A gel imager's door hangs on two hinges that also stop it at 120 degrees. Inside the door, behind each hinge, this part takes the hinge's screws and spreads their load.

- Two M4 x 12 countersunk screws, 31 mm apart one above the other, come through a 4.2 mm hinge leaf and the door's 1.5 mm liner of 5052 aluminium.
- A hand may pull the open door against its stop with 40 N, 366 mm from the hinge pin. Shared by two hinges, that is 7.3 N m each.
- The load should pass to a 7 mm boss of the door's skin. It stands 25 mm inward of the screws' line, 21 mm below the lower hinge's middle and 17 mm above the upper one's.
- The door's side wall is 6.8 mm outward of the screws' line.
- One form must fit both hinges. 1,200 a year.

At the stop, the liner alone would have to carry 7.3 N m. Over 45 mm of its 1.5 mm sheet that is 7,300 / (45 x 1.5² / 6) = 430 MPa, far above what 5052 can bear. A plate 6 mm thick, less its two holes, sees at most 7,300 / (37 x 6² / 6) = 33 MPa.

The plate is 26 x 45 mm. From the screws' line it runs 6 mm outward, just short of the side wall, and 20 mm inward, to within 1.5 mm of the boss. Little bare liner is left to bend between them. Its height reaches 22.5 mm above and below the hinge's middle, past the boss's middle at either hinge, so one form serves both.

I laser cut it from 6061-T6, then drill and tap two M4 holes. The 6 mm gives a thread 1.5 diameters long, and the screws reach 12 - 5.7 = 6.3 mm, through all of it.

The model, in CadQuery:

```python
"""Nut plate. Behind the liner it takes a hinge's screws, and leads the stop's moment to the skin's boss.

The origin is the middle of the face that lies on the liner. x runs outward, so the screws' line is at x = 7;
z runs into the door. HINGE_Y and NUT_PLATE_Y are measured from the door's middle."""

import cadquery as cq

SIDES = (-1, 1)
M4 = 4
HINGE_Y = 188
HINGE_SCREW = (-13, 15.5)
NUT_PLATE, NUT_PLATE_Y = (26, 45, 6), 168

result = (
    cq.Workplane("XY")
    .box(*NUT_PLATE, centered=(True, True, False))
    .faces(">Z")
    .workplane(origin=(0, 0, 0))
    .pushPoints([(HINGE_Y + HINGE_SCREW[0] - NUT_PLATE_Y, s * HINGE_SCREW[1]) for s in SIDES])
    .hole(M4)
)
```
